A transformer's low-voltage coil is wound in two sections from thin copper foil. Oil must rise between them to carry off heat, and this part keeps that passage open.

Datum: the coil's axis and mid-height. The coil is an oval: two half rounds whose centres lie 80 mm apart.

- Inner section: outer radius 87.5 mm. Outer section: begins at 91.5 mm. One round end of both is flattened by 5 mm.
- Coil height: 370 mm.
- The 360 mm foil crosses the passage on one straight side, within 20 mm of its middle, from 5 mm below the top to 5 mm above the bottom.
- At least two thirds of the passage stays open to oil.
- The outer section is wound over the part and squeezes it in a fault.
- Hot mineral oil, for the transformer's life.
- 900 a year.

Loose spacers would shift while the foil is wound over them. So the strips come ready-fixed to a paper back and are wound in as one mat. Pressboard and paper insulate, soak up oil and stand its heat.

Seventeen upright strips, 6 mm wide, fill the 4 mm passage. Four stand where the straights meet the rounds, and eight follow the rounds at 36° steps, about 56 mm apart. These twelve bear the thin foil where winding tension presses it inward.

The other five are there for a fault. A short circuit presses the outer section inward with about 1.9 MPa. The rounds carry that as arches, but a flat stretch can only bend. Without the five, the straight side opposite the crossing would have no strip for 74 mm, and the flattened end none for 50 mm. The section's 13 foils of 0.8 mm would see 1.9 × 74² / (2 × 13 × 0.8²) = 625 MPa on the straight, and 285 MPa at the flattened end; soft copper yields below 100 MPa, so they would fold into the passage. So that straight has three of them, at its middle and 20 mm to each side. They leave 14 mm clear, and 22 MPa. The flattened end has two, 9 mm to each side of its middle. They leave 13 mm clear, and 19 MPa. On the other straight, the crossing must be packed with pressboard to the full 4 mm, but only over the foil's 360 mm, so that oil still passes above and below it. Strips and packing only pass the load on to the inner section, whose foils are as thin, so that must be wedged against the core along both straights and the flattened end.

The rings that press the coil's ends let oil into each straight only by a groove 18 mm wide at its middle. Full-height strips would shut the two outer channels off from it. So the three strips opposite the crossing are 350 mm long and end 10 mm short of the coil's top and bottom, and the oil spreads round their ends to all four channels. The foil overhangs them by 5 mm, and sees 3 × 1.9 × 5² / (13 × 0.8²) = 17 MPa there. The rings are open over the whole flattened end, so its two strips run the full height.

The 0.5 mm paper lies on the outside, as a smooth seat for the next turn. With the paper, strips and crossing taken off, about 70 % of the passage is left for oil.

On one straight side the mat has a gap 40 mm wide and 365 mm deep from the top, which lets the foil across. The 5 mm of paper left below it keeps the mat in one piece.

The model, in FreeCAD:

```python
"""LV duct mat."""

import math

import FreeCAD as App
import Part
from FreeCAD import Vector

COIL_STRAIGHT, COIL_H = 80, 370
DUCT_R = 103
BARRIER_R = 107
LV_DUCT_R = 87.5
DUCT_T = BARRIER_R - DUCT_R
DUCT_PAPER = 0.5
LV_FOIL = (360, 0.8)
CROSSOVER_L = 40
LV_CROSSOVER_H = (COIL_H + LV_FOIL[0]) / 2
STRIP_W, STRIP_ANGLES = 6, range(-90, 91, 36)
SIDE_STRIP_XS, SIDE_STRIP_L = (-20, 0, 20), 350  # opposite the crossing; oil passes round their ends
FLAT_STRIP_XS = (-9, 9)  # on the flattened end
COIL_FLAT = 5


def turn(angle):
    return App.Placement(Vector(), App.Rotation(Vector(0, 0, 1), angle))


def coil_outline(radius, flat):
    """An oval whose end toward -Y is flattened."""
    y = COIL_STRAIGHT / 2
    z = -COIL_H / 2
    half_angle = math.acos((radius - flat) / radius)
    mid_angle = (half_angle + math.pi / 2) / 2

    def low(side, angle):
        return Vector(side * radius * math.sin(angle), -y - radius * math.cos(angle), z)

    right_top, left_top = Vector(radius, y, z), Vector(-radius, y, z)
    right_low, left_low = Vector(radius, -y, z), Vector(-radius, -y, z)
    right_flat, left_flat = low(1, half_angle), low(-1, half_angle)
    edges = [
        Part.Arc(right_top, Vector(0, y + radius, z), left_top).toShape(),
        Part.LineSegment(left_top, left_low).toShape(),
        Part.Arc(left_low, low(-1, mid_angle), left_flat).toShape(),
        Part.LineSegment(left_flat, right_flat).toShape(),
        Part.Arc(right_flat, low(1, mid_angle), right_low).toShape(),
        Part.LineSegment(right_low, right_top).toShape(),
    ]
    return Part.Face(Part.Wire(edges))


def oval(inside, outside, flat):
    height = Vector(0, 0, COIL_H)
    outer = coil_outline(outside, flat).extrude(height)
    return outer.cut(coil_outline(inside, flat).extrude(height))


def round_oval(angles):
    """Places on both round ends of a coil, y pointing outward."""
    out = App.Placement(Vector(0, COIL_STRAIGHT / 2, 0), App.Rotation())
    return [turn(end) * out * turn(a) for end in (0, 180) for a in angles]


def flat_row(angle, out, xs):
    """Places along a flat stretch of a coil, which can't carry a fault as an arch; y points outward."""
    return [turn(angle) * App.Placement(Vector(x, out, 0), App.Rotation()) for x in xs]


def crossover(duct_r, height):
    """Where the conductor steps over a duct to its next section, on one straight side."""
    return Part.makeBox(DUCT_T, CROSSOVER_L, height,
                        Vector(duct_r, -CROSSOVER_L / 2, COIL_H / 2 - height))


def duct_mat(duct_r, flat, crossover_h):
    """Pressboard strips on a paper back, wound in to keep a duct open."""
    outside = duct_r + DUCT_T
    back = oval(outside - DUCT_PAPER, outside + DUCT_T, flat)
    strip_l = 3 * DUCT_T
    strip = Part.makeBox(STRIP_W, strip_l, COIL_H,
                         Vector(-STRIP_W / 2, duct_r - strip_l / 2, -COIL_H / 2))
    side_strip = Part.makeBox(STRIP_W, strip_l, SIDE_STRIP_L,
                              Vector(-STRIP_W / 2, duct_r - strip_l / 2, -SIDE_STRIP_L / 2))
    places = round_oval(STRIP_ANGLES) + flat_row(180, COIL_STRAIGHT / 2, FLAT_STRIP_XS)
    strips = [strip.transformed(place.toMatrix()) for place in places]
    strips += [side_strip.transformed(place.toMatrix()) for place in flat_row(90, 0, SIDE_STRIP_XS)]
    mat = back.multiFuse(strips).common(oval(duct_r, outside, flat))
    return mat.cut(crossover(duct_r, crossover_h)).removeSplitter()


result = duct_mat(LV_DUCT_R, COIL_FLAT, LV_CROSSOVER_H)
Part.show(result)
```
